The middle of an in-line solar diode connector: it joins two end housings and encloses a hot diode. Positions are from its middle.
- The housings' shoulders bear on its end faces at ±18.75 mm, and their flanges are 18.8 mm across.
- Each housing has an M15 x 1 spigot reaching 8 mm in. The first 2 mm is a groove, 13.3 mm across at its floor, with a 1.5 mm thick O-ring to be squeezed 10 to 30%.
- A copper tube 10.26 mm across runs right through, bedded in silicone. Its heat must get out.
- It carries a 50 N pull end to end, and is screwed on by hand.
- Outdoors in sun and rain, up to 105 °C; 1000 V insulation, flame class V-0.
- At most 22 mm across.
- 200,000 a year.

Sun, 1000 V and a V-0 rating call for an insulating plastic, and 200,000 a year pays for a mould with unscrewing cores. I use UV-stabilised PC V0.

The bore is 10.4 mm in the middle and widens toward both ends, so that each core draws out. Each ring seat is 15.7 mm across, which squeezes the cord to 1.2 mm, or 20%. A small chamfer leads the ring in.

Collars 18.8 mm across and 9.8 mm long cover the threads and match the flanges. Between them, the same diameter would leave 4.2 mm of plastic over the hot tube. The waist is therefore 13.4 mm across, with a wall of about 1.4 to 1.5 mm; under 50 N it sees 0.9 MPa.

Ten lengthwise ribs, 16 mm across, give the fingers a hold for screwing. Two side jaws form the outside, so rib flanks that face the parting line stand along the draw; radial flanks there would be undercut.

CAD program (OpenSCAD, mm):

```openscad
// Sleeve.

$fn = 96;

BODY_D = 18.8;
DRAFT = 1;
EDGE = 0.3;
LEAD_IN = 0.5;
SPIGOT_L = 8;
THREAD_D = 15;
// all O-rings
CORD = 1.5;
GROOVE_W = 2;
SQUEEZE = 0.3;
SEAL_D = 13;  // O-ring 13 x 1.5 under each collar
SLEEVE_L = 37.5;
COLLAR_L = 9.8;
COLLAR_SLOPE = 0.6;
COLLAR_EDGE = 0.4;
WAIST_D = 13.4;
// step and half widths in degrees
RIB_D = 16;
RIB_STEP = 30;
RIB_TOP = 3.5;
RIB_FOOT = 11;
CHAMBER_D = 10.4;
R = BODY_D / 2;
END = SLEEVE_L / 2;
LEAN = tan(DRAFT);
collar = END - COLLAR_L;
eps = 0.01;

function polar(d, angle) = d / 2 * [cos(angle), sin(angle)];

function xy(p) = [p[0], p[1]];
function unit(v) = v / norm(v);

// The arc of radius r that rounds corner p between its neighbours a and b
function rounded(a, p, b, r, steps = 12) =
    let (
        u = unit(a - p),
        v = unit(b - p),
        half = acos(u * v) / 2,
        centre = p + unit(u + v) * r / sin(half),
        from = p + u * r / tan(half) - centre,
        start = atan2(from[1], from[0]),
        sweep = sign(cross(v, u)) * (180 - 2 * half)
    )
    [for (i = [0:steps]) centre + polar(2 * r, start + sweep * i / steps)];

// The solid about Y under a profile of [radius, y] or [radius, y, corner radius],
// from the middle to the front, and its mirror image to the rear
module turned(profile) {
    last = len(profile) - 1;
    points = concat([[0, profile[0][1]]], profile, [[0, profile[last][1]]]);
    outline = [
        for (i = [0:len(points) - 1])
            let (p = points[i])
            each len(p) == 3
                ? rounded(xy(points[i - 1]), xy(p), xy(points[i + 1]), p[2])
                : [p]
    ];
    rotate([-90, 0, 0])
        rotate_extrude()
            for (side = [0, 1])
                mirror([0, side])
                    polygon(outline);
}

// The inside: diode chamber, thread, and the O-rings' seats with their lead-ins
module sleeve_bore() {
    seat = (SEAL_D - SQUEEZE) / 2 + CORD;
    thread = THREAD_D / 2;
    floor_y = END - SPIGOT_L - EDGE;
    mouth = (CHAMBER_D + floor_y * LEAN) / 2;
    turned([
        [CHAMBER_D / 2, 0],
        [mouth, floor_y - LEAD_IN],
        [mouth + EDGE, floor_y],
        [thread, floor_y, EDGE],
        [thread, END - GROOVE_W - EDGE],
        [seat, END - GROOVE_W],
        [seat, END - LEAD_IN],
        [seat + EDGE, END],
        [seat + EDGE, END + eps]
    ]);
}

// Five ribs a side between two plain panels; flanks that face the parting line stand along the draw
module rib_quarter() {
    polygon([
        [0, 0],
        polar(WAIST_D, -RIB_FOOT),
        polar(RIB_D, -RIB_TOP),
        polar(RIB_D, RIB_TOP),
        polar(WAIST_D, RIB_FOOT)
    ]);
    for (angle = [RIB_STEP, 2 * RIB_STEP]) {
        flank = polar(RIB_D, angle - RIB_TOP);
        polygon([
            [0, 0],
            [flank[0] + 2 * LEAN * flank[1], 0],
            flank,
            polar(RIB_D, angle + RIB_TOP),
            polar(WAIST_D, angle + RIB_FOOT)
        ]);
    }
}

module ribs() {
    rotate([90, 0, 0])
        linear_extrude(height = 2 * collar, center = true) {
            circle(d = CHAMBER_D);
            for (i = [0, 1], j = [0, 1])
                mirror([i, 0]) mirror([0, j])
                    rib_quarter();
        }
}

difference() {
    union() {
        turned([
            [WAIST_D / 2, 0],
            [WAIST_D / 2, collar - COLLAR_SLOPE, COLLAR_EDGE],
            [R, collar, COLLAR_EDGE],
            [R, END, COLLAR_EDGE]
        ]);
        ribs();
    }
    sleeve_bore();
}
```
